A remote driver needs a camera that travels with the forks. Please hold it up for him: one post a truck, 150 a year.

Heights are from the ground with the forks lowered, x from the truck's middle. The camera's swivel bracket has an M8 stud at x = −472, z = 700, and needs a flat seat 50 wide that faces forward. Camera and bracket weigh 190 g.

The post is fixed to the rear of the fork frame's upper bar, 19 mm thick, from z = 426 to 502, with M8 threads at x = −472, z = 445 and 485. Up to z = 502 there is room only from x = −490, where the frame ends, to −450, where a channel begins. Other parts pass close behind, so screw heads mustn't stand out.

Reckon with shocks of 10 g. The picture mustn't shake.

Everything lies in one plane, so the post is a flat plate: S355, 7.9 mm thick, laser-cut, bolted on so that a bent one can be changed.

Its stem is 34 mm wide and fits the 40 mm slot beside the channel with a few millimetres to spare. Above the frame it widens to a head that reaches 30 mm outward and 45 inward of the camera's stud, more than the bracket's seat needs.

Stiffness decides the thickness. From the upper screw to the camera is 215 mm, and the stem gives about 90 N/mm there. Camera, bracket and the post's own head weigh about 0.56 kg. At 10 g they pull with 55 N, which moves the camera 0.6 mm. With the stem's own weight, the moment at the upper screw is about 14 N m. The countersunk hole leaves a section modulus of about 210 mm³ there, so the stress is about 67 MPa, a fifth of S355's yield point.

The two M8 screws are countersunk from behind, so their heads end flush. The camera's hole is 9 mm. The edges are broken and the post is coated.

The model, in CadQuery:

```python
"""Camera post, drawn lying on its front face: x is the brief's x, y is the height above the ground, and z points to the truck's rear."""

import cadquery as cq

T8 = 7.94
EDGE_BREAK = 0.3  # on the cut and sawn edges that a hand meets
CLEAR = {3: 3.4, 4: 4.5, 5: 5.5, 6: 6.6, 8: 9, 10: 11, 12: 13.5, 14: 15.5, 16: 17.5, 24: 26}
FORK_LOW = 35
FORK_FRAME_Z = (FORK_LOW + 76, FORK_LOW + 76 + 407)
FRAME_BAR = (76.2, 19.05)
FRAME_LIP = 16
FRAME_BAR_Z = (FORK_FRAME_Z[0] + FRAME_LIP, FORK_FRAME_Z[1] - FRAME_LIP - FRAME_BAR[0])
CAMERA_POST_SCREWS = [(-472, 445), (-472, 485)]
FORK_CAMERA_AT = (-472, 700)


def outline(points, thickness):
    """A plate through (u, v, corner radius)."""
    plate = cq.Workplane("XY").polyline([p[:2] for p in points]).close().extrude(thickness)
    for u, v, radius in points:
        corner = cq.selectors.NearestToPointSelector((u, v, thickness / 2))
        plate = plate.edges(corner).fillet(radius)
    return plate


def countersunk(plate, size, places):
    """Clearance holes for ISO 10642 heads."""
    top = plate.faces(">Z").workplane(origin=(0, 0, 0))
    return top.pushPoints(places).cskHole(CLEAR[size], 2 * 1.12 * size, 90)


def dress(plate):
    """Breaks the edges round both faces of a plate."""
    return plate.faces("|Z").edges().chamfer(EDGE_BREAK)


x, z = FORK_CAMERA_AT
part = outline(
    [
        (x - 17, FRAME_BAR_Z[1], 6),
        (x + 17, FRAME_BAR_Z[1], 6),
        (x + 17, z - 60, 20),
        (x + 45, z - 30, 10),
        (x + 45, z + 30, 10),
        (x - 30, z + 30, 10),
        (x - 30, z - 30, 10),
        (x - 17, z - 45, 20),
    ],
    T8,
)
part = dress(part)
part = part.faces(">Z").workplane(origin=(0, 0, 0)).pushPoints([FORK_CAMERA_AT]).hole(CLEAR[8])
part = countersunk(part, 8, CAMERA_POST_SCREWS)

result = part
```
